On a powered leg orthosis, artificial muscles pull on two parallel steel rods. Design what holds these rods at a distance from the leg's link. Four a year.

The link is a 38 mm square tube. Datum: its outer face, and an M6 thread behind it. Along the link, toward the joint is positive.

- There is a second M6 thread at −29, and an 8 mm dowel hole at −14.5.
- The rods are 14 mm across and lie crosswise, 65 mm above the face, at +21 and +55. Each has an M5 cross thread in its middle, square to the face.
- Beside the middle plane a muscle's end fitting comes within 15.5 mm as it swings, near 44 mm above the face.
- At the knee, the joint's axis lies at +68. Within 26 mm of it the joint stands up to 27 mm above the face.

Each of four muscles pulls up to 1,770 N toward the joint. Their pins lie at up to +88, and as the joint bends, the pull swings round until it lies across the link. Normally two pull hard at once; after a valve fault all four do, 7,080 N together, level with the rods. The part moves with the leg, next to a person.

The rods lie nearer to the joint than the threads, so the block is a foot with an arm that leans toward the joint. It is milled from 6061-T6: at four a year no tool pays, and one piece avoids a weld at the worst spot.

The foot is 50 × 72 mm and 19 mm thick. Lips 4 mm deep straddle the link, so the screws carry no twist. The dowel takes the pull.

The arm is 28 mm wide, which leaves 1.5 mm to the end fitting. Its root is 28 mm long too. In the fault case, 7,080 N × 46 mm / 3,660 mm³ = 89 MPa, against a yield of about 275. With the joint bent, the pull comes from the side and also twists the root, whose middle lies at +22. Even with all four muscles at +88, that adds 7,080 N × 66 mm / (0.208 × 28³ mm³) = 102 MPa of shear, and √(89² + 3 × 102²) = 198 MPa together: it still holds. The same pull tips the foot over the link's edge, 19 mm from the screws: 7,080 N × 65 mm / 19 mm = 24 kN, or 12 kN on each M6 screw. Class 8.8 has a proof load of only 11.6 kN, so the screws must be class 12.9, with 19.5 kN. The arm's underside slopes out to the far rod, with an 11 mm radius in the corner.

On the side away from the joint, which the pull stretches, and along both flanks, the load of every step could start a crack if the arm met the foot in a sharp corner. So this corner has a 2 mm radius, which still leaves 1 mm to the M6 screw's head. The part swings next to a person, so its outer edges are broken by 1 mm, and its corners are rounded by 2 or 3 mm.

The head holds the rods in 14.05 mm bores with 6 mm of metal round them. A 5.1 mm hole from the top takes each locking screw through the rod and ends blind.

CAD program (build123d, mm):

```python
"""Deep block. Its arm leans toward the joint, along +y, and passes between two of the muscles."""

from build123d import *

X = Vector(1, 0, 0)
Z = Vector(0, 0, 1)
UP = (Align.CENTER, Align.CENTER, Align.MIN)
CLEAR = {3: 3.4, 4: 4.5, 5: 5.5, 6: 6.6, 8: 9, 10: 11, 12: 13.5}  # ISO 273, medium
SLEEVE = 38
SADDLE_W = 50
SADDLE_L = 72
SADDLE_LIP = 4
SADDLE_GRIP = 19
SADDLE_SCREW_Z = 29
DEEP_W, DEEP_OFFSET, DEEP_WALL = 28, 38, 6
ROOT_R, EDGE = 2, 1  # radius between arm and foot; break of the outer edges
DOWEL_D = 8
ROD_D = 14
ROD_Z = 17
LOCK_HOLE = 5.1
DEEP_X = 84
SLIDER_T = 20


def at(origin, z=Z, x=None):
    """The place whose own z and x point along those directions."""
    z = Vector(z).normalized()
    return Plane(origin=origin, z_dir=z, x_dir=x or (X if abs(z.X) < 1e-6 else Z.cross(z))).location


def holes(mouths, way, d, depth):
    with Locations(*[at(mouth, way) for mouth in mouths]):
        Cylinder(d / 2, depth, align=UP, mode=Mode.SUBTRACT)


def blind_holes(mouths, way, d, depth):
    """Holes that end in the drill's point."""
    holes(mouths, way, d, depth)
    with Locations(*[at(Vector(mouth) + way * depth, way) for mouth in mouths]):
        Cone(d / 2, 0, 0.3 * d, align=UP, mode=Mode.SUBTRACT)


def saddle(t, screws):
    """A block on z = 0 whose lips straddle a sleeve, so that its screws carry no twist."""
    with Locations((0, 0, -SADDLE_LIP)):
        Box(SADDLE_W, SADDLE_L, t + SADDLE_LIP, align=UP)
        Box(SLEEVE + 0.2, SADDLE_L, SADDLE_LIP, align=UP, mode=Mode.SUBTRACT)
    holes([(0, k * SADDLE_SCREW_Z, t) for k in screws], -Z, CLEAR[6], t)
    holes([(0, sum(screws) * SADDLE_SCREW_Z / 2, t)], -Z, DOWEL_D, t)


low, high = DEEP_X - (SLEEVE + SLIDER_T) / 2, DEEP_X + (ROD_D - SLEEVE) / 2 + DEEP_WALL
near, far = (DEEP_OFFSET + s * (ROD_Z + ROD_D / 2 + DEEP_WALL) for s in (-1, 1))
with BuildPart() as block:
    saddle(SADDLE_GRIP, (-1, 0))
    fillet(block.edges().filter_by(Axis.Z).group_by(lambda e: e.length)[-1], 3)  # the foot's corners
    with BuildSketch(Plane.YZ) as arm:
        Polygon((near, 0), (SADDLE_L / 2, 0), (SADDLE_L / 2, SADDLE_GRIP + 8), (far, low), (far, high), (near, high), align=None)
        fillet(arm.vertices().sort_by_distance((SADDLE_L / 2, SADDLE_GRIP + 8))[0], 11)  # it ends above the root's radius
        fillet([arm.vertices().sort_by_distance((far, z))[0] for z in (low, high)], 3)
    extrude(amount=DEEP_W / 2, both=True)
    fillet(block.edges().filter_by(Axis.Z).group_by(lambda e: e.length)[-1], ROOT_R)  # the arm's corners on its stretched side
    fillet(block.edges().sort_by_distance((0, near, SADDLE_GRIP))[0], ROOT_R)  # the root: it runs on round these corners and along both flanks
    sides = block.edges().filter_by(Axis.Y).group_by(Axis.X)
    chamfer(sides[0] + sides[-1], EDGE)  # from the foot's sides it runs on along all outer edges of foot and arm
    holes([(DEEP_W / 2, DEEP_OFFSET + s * ROD_Z, DEEP_X - SLEEVE / 2) for s in (-1, 1)], -X, ROD_D + 0.05, DEEP_W)
    blind_holes([(0, DEEP_OFFSET + s * ROD_Z, high) for s in (-1, 1)], -Z, LOCK_HOLE, ROD_D + 2 * DEEP_WALL)

result = block.part
```
